A nut is needed to clamp the inner ring of a crossed-roller bearing onto a robot joint's hollow pivot. The pivot has an M90 × 1.5 thread. Measured from the arm's seat at z = 0, the bearing's face is at z = 6, and the thread ends there. The arm's face lies at z = 0 and turns with the nut. On the bearing's face the inner ring reaches out to Ø108; the outer ring begins just beyond and stands still, so the nut mustn't rub on it. A fixed lip of Ø118 surrounds the nut.

The joint passes a tilting moment of 400 N m and 600 N of axial load through this clamp. It is tightened once, in assembly, before the arm goes on. Two per robot, so 2,000 a year.

There are only 6 mm between arm and bearing, so this is a flat ring with the thread in its bore, turned from C45 tube. It is 5.5 mm high and stays 0.5 mm clear of the arm.

Only a land out to Ø98 touches the bearing. Outside it the face steps back 0.5 mm, so the nut can be Ø110 and still not rub on the standing outer ring. That width makes room for four 3 mm holes on Ø103.5, for a pin spanner. The gap to the lip is 4 mm.

The tilting moment gives 400,000 / (π × 47²) = 58 N per mm of circumference at the worst place, and the axial load adds 600 / (π × 94) = 2. So that the inner ring never lifts there, the nut must press with more than 60 × π × 94 = 17,700 N. Friction may lie anywhere from 0.08 to 0.16, so it is tightened with 320 N m, which still gives 20,000 N at 0.16. The spanner has a hardened pin in each of the four holes, and each pin takes 320,000 / (4 × 51.75) = 1,550 N.

At a friction of 0.08 the same torque gives 39,500 N. That puts 39,500 / (π × 90) = 140 N per mm on the thread, and the loads add at most 65 there. Over half of the 5.5 mm of thread that is at most about 75 MPa of shear, low for C45. The nut goes in with threadlocker, as nothing else keeps it from turning back.

CAD program (CadQuery, mm):

```python
"""Inner ring nut."""

import cadquery as cq

PIVOT_R = 45
MAIN_Z = 6
INNER_LAND_R = 49
INNER_NUT_R = 55

INNER_NUT_PROFILE = [
    (PIVOT_R, 0.5),
    (INNER_NUT_R - 0.5, 0.5),
    (INNER_NUT_R, 1),
    (INNER_NUT_R, MAIN_Z - 0.5 - 0.3),
    (INNER_NUT_R - 0.3, MAIN_Z - 0.5),
    (INNER_LAND_R, MAIN_Z - 0.5),
    (INNER_LAND_R, MAIN_Z),
    (PIVOT_R, MAIN_Z),
]
# for a pin spanner
INNER_NUT_HOLES = (
    cq.Workplane("XY")
    .polarArray((2 * INNER_NUT_R - 6.5) / 2, 0, 360, 4)
    .circle(3 / 2)
    .extrude(MAIN_Z)
)

result = (
    cq.Workplane("XZ")
    .polyline(INNER_NUT_PROFILE)
    .close()
    .revolve(360, (0, 0, 0), (0, 1, 0))
    .cut(INNER_NUT_HOLES)
)
```
